- Lines the place where leads leave a robot joint's turning hub, and centres the bracket bolted on the hub.
- Datum: hub face.
- Hub: a recess 26 mm across and 3.5 mm deep, with a 15 mm bore below it.
- Brackets: most have a 20 mm hole and are 7 mm thick or more; one has a 24 mm hole, and two dowels in the hub's face centre it. The bracket goes on after this part and must hold it in.
- Through it pass a 3 mm and a 5 mm lead, which twist and rub as the joint turns. The 3 mm lead's plug, 13.6 mm over its corners, must also go through, and after it, beside that lead, the 5 mm lead's plug: 8 mm wide, and 13.1 mm high over its 3 mm wide latch.
- Indoors, 300 a year.

Leads rub here at every move, so the lining should be smooth and slippery: acetal, turned from bar.

A 25.94 mm flange drops into the hub's recess and a 19.94 mm shank stands up through the bracket. With 0.06 mm of play on both, the bush centres every bracket that has a 20 mm hole. The flange is 3.3 mm thick in a 3.5 mm recess, so the bracket seats on the metal face and not on plastic. It still traps the flange, even where its hole is 24 mm, so no screws or glue are needed.

The bore continues the hub's 15 mm, which lets both plugs through. It is close for the second: with the 3 mm lead at its side, it finds 13.2 mm for its height of 13.1 mm. The shank is 7 mm long, flush with the thinnest bracket, and covers that hole's bare edge. A 1.2 mm chamfer opens its mouth where the leads bend away.

CAD program (FreeCAD, mm):

```python
"""Cable bush."""

import FreeCAD as App
import Part
from FreeCAD import Vector

CABLE_HOLE = 20
HUB_RECESS_D = 26
HUB_RECESS = 3.5
BORE = 15
SLEEVE_L, SLEEVE_SUNK, SLEEVE_PLAY, SLEEVE_MOUTH = 7, 0.2, 0.06, 1.2


def turned(profile):
    """A ring or shaft from its half section, as (diameter, z)."""
    points = [Vector(d / 2, 0, z) for d, z in profile]
    face = Part.Face(Part.makePolygon(points + points[:1]))
    return face.revolve(Vector(0, 0, 0), Vector(0, 0, 1), 360)


def sleeve_section():
    flange, shank = HUB_RECESS_D - SLEEVE_PLAY, CABLE_HOLE - SLEEVE_PLAY
    return [(BORE + 2 * SLEEVE_MOUTH, SLEEVE_L), (shank - 1, SLEEVE_L), (shank, SLEEVE_L - 0.5), (shank, -SLEEVE_SUNK), (flange, -SLEEVE_SUNK), (flange, -HUB_RECESS), (BORE, -HUB_RECESS), (BORE, SLEEVE_L - SLEEVE_MOUTH)]


def make_cable_bush():
    """Lines the way out of a hub, whose face is z = 0, and is the pilot of the bracket, which traps its flange in the hub's recess."""
    return turned(sleeve_section())


result = make_cable_bush()
Part.show(result)
```
